A depth sensor in a brass body sits at the bow of an underwater robot, above the upright end plate. It needs a holder. The datum is midway between the two fixing screws, on the plate's front face.

- End plate: 15 thick, its top edge 16 above the datum. Two M5 x 25 screws come through it from behind, 10 either side of the datum.
- Sensor: axis 66 above the datum, pointing straight ahead. Its M20 x 1.5 thread is 12 long including a relief groove, and comes in from the rear.
- Its 36 mm flange seats in the plane of the plate's front face, and its pressure port must be open to the water in front.
- Load: a knock of 100 N on the sensor, either way along its axis.
- Pool and harbour; the brass must not touch another metal here.
- Two a year.

A flat plate does it, because sensor flange and end plate share one plane. I make it 12 thick, so the sensor's thread ends flush with the front and its port lies open.

Acetal isolates the brass and holds a fine thread that can be undone again. The holder is routed from plate, and the M20 x 1.5 and both M5 threads go straight through. The screws leave 10 mm in the plastic.

The worst knock pushes the sensor forward, away from the end plate. At the screws that is 100 × 66 = 6,600 N mm, on a section 40 wide less two 5 mm holes: 30 × 12² / 6 = 720 mm³, so 9 MPa. The holder prises about its lower edge, 16 below the screws and 82 below the sensor, so each screw is pulled with about 256 N, or 1.6 MPa over its thread. Both are modest for acetal. The top has one large round corner and, at the other side, a lug 14 wide and 10 high.

The part in FreeCAD (millimetres):

```python
"""Sensor bracket, drawn flat: y is up, and its front is at z = 0. The brief's datum is at (0, 74, 12)."""

import math

import FreeCAD as App
import Part
from FreeCAD import Vector

SENSOR_Z = 140
SENSOR_THREAD = 20
BRACKET_T, BRACKET_W, BRACKET_Z, BRACKET_SCREWS = 12, 40, 58, [(y, 74) for y in (-10, 10)]


def outline(*corners):
    """A flat outline; the third number rounds that corner."""
    points = [Vector(x, y, 0) for x, y, radius in corners]
    arcs = []
    for i, (x, y, radius) in enumerate(corners):
        corner = points[i]
        back = (points[i - 1] - corner).normalize()
        ahead = (points[(i + 1) % len(points)] - corner).normalize()
        angle = back.getAngle(ahead) / 2
        setback = radius / math.tan(angle)
        middle = corner + (back + ahead).normalize() * (radius / math.sin(angle) - radius)
        arcs.append((corner + back * setback, middle, corner + ahead * setback))
    edges = []
    for i, arc in enumerate(arcs):
        edges.append(Part.LineSegment(arcs[i - 1][2], arc[0]).toShape())
        edges.append(Part.Arc(*arc).toShape())
    return Part.Face(Part.Wire(edges))


half, top = BRACKET_W / 2, SENSOR_Z + BRACKET_W / 2
bracket = outline((-half, BRACKET_Z, 4), (half, BRACKET_Z, 4), (half, top + 10, 3), (half - 14, top + 10, 3), (half - 14, top, 4), (-half, top, 14)).extrude(Vector(0, 0, BRACKET_T))
for d, places in ((5, BRACKET_SCREWS), (SENSOR_THREAD, [(0, SENSOR_Z)])):
    for x, y in places:
        bracket = bracket.cut(Part.makeCylinder(d / 2, BRACKET_T + 2, Vector(x, y, -1)))

result = bracket
Part.show(result)
```
